Design the leg of a motorcycle side stand, from its hinge to the ground. The datum is the hinge barrel's middle.

- Barrel: 19.05 mm across, 43 mm long, welded to the leg's root.
- Parked, the barrel's middle is 95 mm above the ground and its axis leans 33° from vertical, top outboard. The leg runs outboard, square to that axis.
- The middle of the sole must lie at least 150 mm outboard.
- A 5 mm stop plate is welded edge-on to a flat upper flank, 4 mm above the datum along the axis, out to 74 mm.
- A 16 mm wide strip is lapped 16 mm onto the top of the foot's tip and welded.
- Load: 1.5 kN anywhere on the sole, with no lasting bend.
- Mass: 0.65 kg at most.
- Road salt; 30,000 a year.

Sloping at 33°, the leg meets the ground 95/sin 33° = 174 mm out. I run it straight for 155 mm, bend it 33° on a 20 mm radius, and flatten the end into a foot 76 mm long. The sole's middle lands 178 mm outboard.

It is a drop forging in S355, which gives taper, knee and foot in one piece. The section is a round bar with two flats facing the dies, so the round sides need no added draft. All taper is on the lower side; the upper flank stays flat for the stop plate.

Thickness falls with the moment, from 20 mm to 11.5 mm at the knee. With 1.5 kN on the tip, the leg sees 235 N m where the stop plate ends, about 260 MPa. The foot, 25 × 7.5 mm, sees 69 N m and about 310 MPa, against a yield of 355 MPa. A saddle of 19.05 mm diameter is milled into the root for the barrel.

CAD program (FreeCAD, mm):

```python
"""Leg. The origin is on the barrel's axis, 4 mm above the barrel's middle; +x runs down that axis, +y out along the leg."""

import math

import FreeCAD as App
import Part
from FreeCAD import Vector

BARREL_D = 19.05
BARREL_L = 43
LEG_START = 4
LEG_MIDDLE = 95
LEG_END = 155
LEG_EDGE_R, FOOT_EDGE_R = 3.5, 2
LEG_ROOT, LEG_WAIST, LEG_KNEE = (20, 22, LEG_EDGE_R), (16.5, 23, LEG_EDGE_R), (11.5, 24, LEG_EDGE_R)
LEG_NOSE, LEG_NOSE_Y = (6, 20, FOOT_EDGE_R), 3  # draft on the end that the saddle takes off
KNEE_R, KNEE_ANGLE = 20, 33
FOOT_T, FOOT_W, FOOT_TIP_W = 7.5, 25, 20
FOOT_L, FOOT_HEEL, FOOT_TOE = 76, 30, 15


def pos(x, y):
    return App.Placement(Vector(x, y, 0), App.Rotation())


def turned(angle, radius):
    """The step along a left-hand bend, for a path that heads along +y."""
    return pos(-radius, 0) * App.Placement(Vector(), App.Rotation(Vector(0, 0, 1), angle)) * pos(radius, 0)


def bar_section(place, thickness, height, edge_r):
    """A round bar with two flats, across the y axis of place."""
    bar_r = height / 2
    center_x = thickness / 2 - edge_r
    center_z = math.sqrt((bar_r - edge_r) ** 2 - center_x ** 2)
    center = Vector(center_x, 0, center_z)
    outward = Vector(center_x, 0, center_z).normalize()

    # one rounded edge: its end on the flat, its middle, its end on the round
    flat_end = Vector(thickness / 2, 0, center_z)
    middle = center + (outward + Vector(1, 0, 0)).normalize() * edge_r
    round_end = outward * bar_r

    def corner(point, side_x, side_z):
        return Vector(side_x * point.x, 0, side_z * point.z)

    curves = []
    for s in (1, -1):
        curves += [
            Part.LineSegment(corner(flat_end, s, -s), corner(flat_end, s, s)),
            Part.Arc(corner(flat_end, s, s), corner(middle, s, s), corner(round_end, s, s)),
            Part.Arc(corner(round_end, s, s), Vector(0, 0, s * bar_r), corner(round_end, -s, s)),
            Part.Arc(corner(round_end, -s, s), corner(middle, -s, s), corner(flat_end, -s, s)),
        ]
    section = Part.Wire([curve.toShape() for curve in curves])
    section.Placement = place
    return section


def ruled_loft(sections):
    return Part.makeLoft(sections, True, True)


KNEE = pos(LEG_KNEE[0] / 2, LEG_END)
SOLE = KNEE * turned(KNEE_ANGLE, KNEE_R) * pos(LEG_KNEE[0] / 2, 0)


def leg_forging():
    knee = bar_section(KNEE, *LEG_KNEE)
    nose = bar_section(pos(LEG_ROOT[0] / 2, LEG_NOSE_Y), *LEG_NOSE)
    shank = [bar_section(pos(size[0] / 2, y), *size) for y, size in ((LEG_START, LEG_ROOT), (LEG_MIDDLE, LEG_WAIST))]
    foot = [bar_section(SOLE * pos(-t / 2, y), t, w, r) for y, t, w, r in (
        (0, *LEG_KNEE), (FOOT_HEEL, FOOT_T, FOOT_W, FOOT_EDGE_R),
        (FOOT_L - FOOT_TOE, FOOT_T, FOOT_W, FOOT_EDGE_R), (FOOT_L, FOOT_T, FOOT_TIP_W, FOOT_EDGE_R))]
    bend_x = LEG_KNEE[0] / 2 - KNEE_R
    bend = Part.Face(knee).revolve(Vector(bend_x, LEG_END, 0), Vector(0, 0, 1), KNEE_ANGLE)
    return ruled_loft([nose, *shank, knee]).fuse(bend).fuse(ruled_loft(foot))


# saddle for the barrel
saddle = Part.makeCylinder(BARREL_D / 2, 2 * BARREL_L, Vector(-BARREL_L, 0, 0), Vector(1, 0, 0))

result = leg_forging().cut(saddle)
Part.show(result)
```
